If a robot's controller fails, this pin stops the swinging link: it stands in a blind 20 mm bore, 36 mm deep, in a cast iron link and carries a polyurethane buffer, 25 mm thick with a 20.2 mm bore, that lies on the link's face. A cast lug on the next link strikes the buffer, with the blow centred 14.5 to 15.5 mm from that face; the buffer absorbs about 50 J, and anything harder must spoil the pin and not a casting, after which the pin has to come out from its open end. Each arm has three, so 1,200 are needed a year.

This part is meant to bend, so it is C45 left tough; a hardened pin could snap. It is turned from bar and ground to 20.03 mm for a press fit.

At the link's face the section modulus is about 775 mm³ with the central hole taken off. With a yield stress of about 305 MPa and a 15.5 mm lever, bending starts near 775 × 305 / 15.5 = 15 kN. The whole section yields, and the pin begins to fold, near 1,280 × 305 / 15.5 = 25 kN, where 1,280 mm³ is its plastic modulus. As the steel hardens towards its tensile strength of about 580 MPa, the force can climb to 1,280 × 580 / 14.5 = 51 kN where the blow is centred nearest the face. But 580 MPa is the least that this steel may have, and each 100 MPa more adds 1,280 × 100 / 14.5 = 9 kN. The castings must outlast a pin from the strongest bar that will be bought. That, and the force at which the pin folds, are still to be tested.

The pin is 60 mm long: 36 mm in the bore and 24 mm out, so its end stays 1 mm below the buffer's face. A 6.8 mm hole runs right through, because air trapped in the blind bore would resist the pressing. The outer end of that hole is tapped M8, 16 mm deep, for a puller.

The part in CadQuery (millimetres):

```python
"""Stop pin. z = 0 is its inner end, at the bottom of the bore; the link's face is at z = 36, and the open end at z = 60."""

import cadquery as cq

PITCH = {3: 0.5, 4: 0.7, 5: 0.8, 6: 1, 8: 1.25, 10: 1.5, 12: 1.75}  # ISO 261, coarse
LEAD_IN = 0.5  # chamfer of seats and turned edges
STOP_D, STOP_PRESS, STOP_SUNK, STOP_OUT, STOP_PULLER = 20, 0.03, 36, 24, (8, 16)  # the puller's thread and its depth


def tap_drill(d):
    return round(d - PITCH[d], 1)


def make_stop_pin():
    return (
        cq.Workplane("XY")
        .circle((STOP_D + STOP_PRESS) / 2)
        .extrude(STOP_SUNK + STOP_OUT)
        .edges("%CIRCLE")
        .chamfer(LEAD_IN)
        .faces(">Z")
        .workplane(origin=(0, 0, 0))
        .cboreHole(tap_drill(STOP_PULLER[0]), *STOP_PULLER)  # it also vents the socket
    )


result = make_stop_pin()
```
